Two of these plates form the sides of a vehicle's drive unit, each holding one end of a fixed wheel axle; 120 a year. X runs along the plate and Y up, from the axle's axis. The axle seat is 70 mm; the wheel loads it with 18 kN. A reducer sits at X 117: pilot 90 mm, four M8 on a 120 mm circle. End plates bolt on at X ±185 with M12 at Y ±56. The unit rocks about its centre line at axle height and must stop at 3 degrees against a table 82 mm above, whose edge is 155 mm from that line; the plate's inner face is at 145 mm. The opposite wheel's motor, 80 mm square with the corners of its body cut back by 15 mm, ends 15 mm short of this plate at X -117 and must draw back 35 mm to come out. A gear guard takes M5 at (-72, ±62) and (135, ±65).

The plate is a beam between its end plates, with the wheel load in the middle: 18 kN x 370 / 4 = 1.67 kN m. In 20 mm S355, 147.5 mm high and with the 70 mm bore taken out, that gives 26 MPa at the bore. The motor window is the weaker place: 9 kN of shear passes it in two strips 31.8 mm high and bends each with 4.5 kN x 42 mm = 189 N m, or 56 MPa. With 8 MPa from the beam's own bending that makes a nominal 64 MPa, under a fifth of the yield strength. The thickness also leaves metal round the M12 threads in the end faces.

The height comes from the rocking stop. At 3 degrees the table's edge leaves 82 x cos 3° - 155 x sin 3° = 73.8 mm above the axis, so the plate reaches that far above and below the axis and becomes the stop itself.

An 84 mm square window at X -117 lets the opposite motor back into it far enough to free its shaft. The blank and window are laser-cut. Bores, ends and face holes are then machined in one set-up, because the distance from axle to reducer sets the gear mesh.

The model, in CadQuery:

```python
"""Side plate."""

import math
import cadquery as cq

PLATE_T = 20
WHEEL_D = 250
AXLE_Z = WHEEL_D / 2
SEAL_D = 70
ROCK = 3
MODULE = 3
HUB_TEETH = 54
PINION_TEETH = 24
MOTOR_Y = MODULE * (HUB_TEETH + PINION_TEETH) / 2
BLOCK_Y = 185
REDUCER_PILOT = 90
REDUCER_BOLTS_R = 60
MOTOR_WINDOW = 84
GUARD_EARS = [(-72, 62), (-72, -62), (135, 65), (135, -65)]
BLOCK_BOLTS_Z = (-56, 56)
TABLE_X, TABLE_Z = 155, 207
BLOCK_HALF = (TABLE_Z - AXLE_Z) * math.cos(math.radians(ROCK)) - TABLE_X * math.sin(math.radians(ROCK))
PITCH = {3: 0.5, 4: 0.7, 5: 0.8, 6: 1, 8: 1.25, 10: 1.5, 12: 1.75, 16: 2, 22: 1.5}
TAP_DRILL = {3: 2.5, 4: 3.3, 5: 4.2, 6: 5, 8: 6.8, 10: 8.5, 12: 10.2, 16: 14, 22: 20.5}
CLEAR = {3: 3.4, 4: 4.5, 5: 5.5, 6: 6.6, 8: 9, 10: 11, 12: 13.5, 16: 17.5}
LEAD_IN = 0.8


def tap(size, depth):
    """Blind tapped holes, drilled three pitches deeper than the thread."""
    core, deep = TAP_DRILL[size] / 2, depth + 3 * PITCH[size]
    return (
        cq.Workplane("XY")
        .polyline([(0, 0), (-deep - 0.6 * core, 0), (-deep, core), (-depth, core), (-depth, size / 2), (0, size / 2)])
        .close()
        .revolve(360, (0, 0, 0), (1, 0, 0))
    )


# the other wheel's motor is unscrewed through this window, backs into it and drops out
window = (
    cq.Workplane("XY", origin=(-MOTOR_Y, 0, 0))
    .rect(MOTOR_WINDOW, MOTOR_WINDOW)
    .extrude(PLATE_T)
    .edges("|Z")
    .fillet(10)
)

plate = (
    cq.Workplane("XY")
    .rect(2 * BLOCK_Y, 2 * BLOCK_HALF)
    .extrude(PLATE_T)
    .faces(">Z")
    .workplane(origin=(0, 0, PLATE_T))
    .hole(SEAL_D)
    .faces(">Z")
    .workplane(origin=(MOTOR_Y, 0, PLATE_T))
    .hole(REDUCER_PILOT)
    .faces("<Z")
    .edges("%CIRCLE")
    .chamfer(LEAD_IN)
    .cut(window)
    .faces(">Z")
    .workplane(origin=(MOTOR_Y, 0, PLATE_T))
    .polarArray(REDUCER_BOLTS_R, 45, 360, 4)
    .hole(CLEAR[8])
    .faces(">Z")
    .workplane(origin=(0, 0, PLATE_T))
    .pushPoints(GUARD_EARS)
    .hole(5)
)

for z in BLOCK_BOLTS_Z:
    bolt = tap(12, 18).translate((BLOCK_Y, z, PLATE_T / 2))
    plate = plate.cut(bolt).cut(bolt.mirror("YZ"))

result = plate
```
